We need the moving member of a hydrostatic guide bearing, 40 a year. It slides ±32 mm in a fixed iron housing with a 63.00 mm bore, 120 mm long including 1 mm lead-ins. It must float on oil all round, with 0.05 mm of play on diameter.

Measure from its axis and mid-length.
- Two iron carriages, each 32 mm wide with a 62.96 mm bore, hold it at y = ±118. The front one clamps it; it slides in the other as the plate above warms.
- Mineral oil at 207 bar enters at y = -118 through a 9.95 mm tube with 7.5 x 1.5 O-rings. The tube leans 18.7° from vertical, towards -x, and ends 19 mm from the axis.
- Four M8 x 12 screw-in restrictors meter the oil, one for each side of the bearing.
- Bought M24 x 1.5 plugs, 14 mm long, close the ends.

The worst side load is 7.4 kN, near mid-length. The surface must survive touching the housing if oil pressure fails.

Oil under pressure has to push back from whichever side the shaft approaches. Four pockets therefore lie round its middle, each behind its own restrictor. They are 40 mm long: at 32 mm of travel they reach 52 mm from the housing's centre, and 7 mm of plain bore still seals beyond them.

The shaft is turned from thick-walled 42CrMo4 tube, whose 22.2 mm bore carries the oil. It is induction-hardened against contact without oil, then ground to 62.95 mm for the 0.05 mm of play. Its 268 mm length ends flush with the carriages.

Bending is 7.4 x 0.236/4 = 0.44 kN m. Pockets and restrictor holes leave a section modulus of about 18,000 mm³, so the stress is 24 MPa.

The feed tube's seat is 10 mm wide and stops 19 mm from the axis; a 6 mm hole goes on to the bore. Its mouth opens to 11.2 mm to spare the O-ring. A drill point would leave a cone 59° from the tube's axis there, where an O-ring needs 20° at most, and the seat's edge could cut the ring on entry. The cone down to 10 mm therefore slopes 20° from the tube's axis, over 1.65 mm, and its edges are polished round. Both rings enter through the front carriage first, so its designer is asked for the same cone in the carriage's mouth: 11.2 to 10 mm at 20°, 1.65 mm long, with its edges polished round. The ends are tapped 18 mm deep for the plugs.

The part in FreeCAD (millimetres):

```python
"""Shaft. Oil comes in from the feed tube and leaves through a restrictor into each pocket."""

import FreeCAD as App
import Part
from FreeCAD import Vector
from math import atan, degrees, radians, tan

FILM = 0.04  # oil film under the plate above, ground into the carriages' height; 0.013 more at 50 C
PORT_X = 19
OIL_HOLE_D = 6
STROKE, JOURNAL_D, AXIS_DROP, LEAD_IN = 64, 63, 56, 1
HOUSING_L = 120
SHAFT_D, SHAFT_BORE = JOURNAL_D - 0.05, 22.2  # hardened and ground
POCKET_W, POCKET_L, POCKET_FLOOR, POCKET_R, POCKET_COUNT = 16, 40, 29, 1, 4
RESTRICTOR_TAP = 15
PLUG, PLUG_TAP = (24, 1.5), 18
BUFFER_T = 10
CARRIAGE_T = 32
TUBE_D = 10
TUBE_FROM = 19
TUBE_MOUTH, TUBE_MOUTH_AT = 11.2, (30.5, 55)  # the O-rings' lead-ins in shaft and carriage, from the shaft's axis
MOUTH_SLOPE = 20  # from the tube's axis; the cone's edges are polished round, to spare the O-ring
COARSE = {4: 0.7, 5: 0.8, 6: 1, 8: 1.25, 10: 1.5, 12: 1.75, 20: 2.5, 24: 3}
M = {d: (d, pitch) for d, pitch in COARSE.items()}
DRILL_POINT = 118
X, Y, Z = Vector(1, 0, 0), Vector(0, 1, 0), Vector(0, 0, 1)
CARRIAGE_PITCH = HOUSING_L + STROKE + 2 * BUFFER_T + CARRIAGE_T
CARRIAGE_TOP = AXIS_DROP + FILM
SHAFT_L = CARRIAGE_PITCH + CARRIAGE_T
INLET = App.Rotation(Y, -degrees(atan(PORT_X / CARRIAGE_TOP)))  # from the shaft's axis to the plate's feed hole
POCKETS = [
    App.Placement(Vector(), App.Rotation(Y, k * 360 / POCKET_COUNT))
    * App.Placement(Vector(0, 0, POCKET_FLOOR), App.Rotation())
    for k in range(POCKET_COUNT)
]


def tap_drill(size, depth):
    """Diameter and depth of the drilled hole under a thread."""
    d, pitch = size
    return round(d - pitch + 0.01, 1), round(depth + 2.5 * pitch)


def tapped_hole(size, depth, drilled=0):
    """Cutter going down from the origin, its core at least as deep as drilled."""
    core, core_depth = tap_drill(size, depth)
    core_depth = max(core_depth, drilled)
    thread = Part.makeCylinder(size[0] / 2, depth, Vector(0, 0, -depth))
    return thread.fuse(Part.makeCylinder(core / 2, core_depth - depth, Vector(0, 0, -core_depth)))


# Pocket, its floor at z = 0
r, y = POCKET_W / 2, (POCKET_L - POCKET_W) / 2
outline = Part.Wire([
    Part.LineSegment(Vector(r, -y, 0), Vector(r, y, 0)).toShape(),
    Part.Arc(Vector(r, y, 0), Vector(0, y + r, 0), Vector(-r, y, 0)).toShape(),
    Part.LineSegment(Vector(-r, y, 0), Vector(-r, -y, 0)).toShape(),
    Part.Arc(Vector(-r, -y, 0), Vector(0, -y - r, 0), Vector(r, -y, 0)).toShape(),
])
pocket = Part.Face(outline).extrude(Vector(0, 0, SHAFT_D))
pocket = pocket.makeFillet(POCKET_R, [e for e in pocket.Edges if abs(e.CenterOfMass.z) < 0.01])

# Turned along z, then laid along y with its seam between the pockets
shaft = Part.makeCylinder(SHAFT_D / 2, SHAFT_L, Vector(0, 0, -SHAFT_L / 2))
shaft = shaft.makeChamfer(LEAD_IN, [e for e in shaft.Edges if isinstance(e.Curve, Part.Circle)])
shaft = shaft.cut(Part.makeCylinder(SHAFT_BORE / 2, SHAFT_L, Vector(0, 0, -SHAFT_L / 2)))
plug = tapped_hole(PLUG, PLUG_TAP)
shaft = shaft.cut(plug.translated(Vector(0, 0, SHAFT_L / 2)))
shaft = shaft.cut(plug.rotated(Vector(), X, 180).translated(Vector(0, 0, -SHAFT_L / 2)))
shaft = shaft.rotated(Vector(), Z, 45).rotated(Vector(), X, 90)

# Pockets and their restrictors
restrictor = tapped_hole(M[8], RESTRICTOR_TAP, POCKET_FLOOR - SHAFT_BORE / 4)
for place in POCKETS:
    shaft = shaft.cut(pocket.transformed(place.toMatrix()))
    shaft = shaft.cut(restrictor.transformed(place.toMatrix()))

# Oil hole, seat of the feed tube and its lead-in
slope = tan(radians(DRILL_POINT / 2))
oil_r, tube_r, mouth_r = OIL_HOLE_D / 2, TUBE_D / 2, TUBE_MOUTH / 2
profile = Part.makePolygon([
    Vector(0, 0, 0),
    Vector(oil_r, 0, 0),
    Vector(oil_r, 0, TUBE_FROM - (tube_r - oil_r) / slope),
    Vector(tube_r, 0, TUBE_FROM),
    Vector(tube_r, 0, TUBE_MOUTH_AT[0] - (mouth_r - tube_r) / tan(radians(MOUTH_SLOPE))),
    Vector(mouth_r, 0, TUBE_MOUTH_AT[0]),
    Vector(mouth_r, 0, SHAFT_D),
    Vector(0, 0, SHAFT_D),
    Vector(0, 0, 0),
])
inlet = Part.Face(profile).revolve(Vector(), Z, 360)
shaft = shaft.cut(inlet.transformed(App.Placement(Vector(0, -CARRIAGE_PITCH / 2, 0), INLET).toMatrix()))

result = shaft.removeSplitter()
Part.show(result)
```
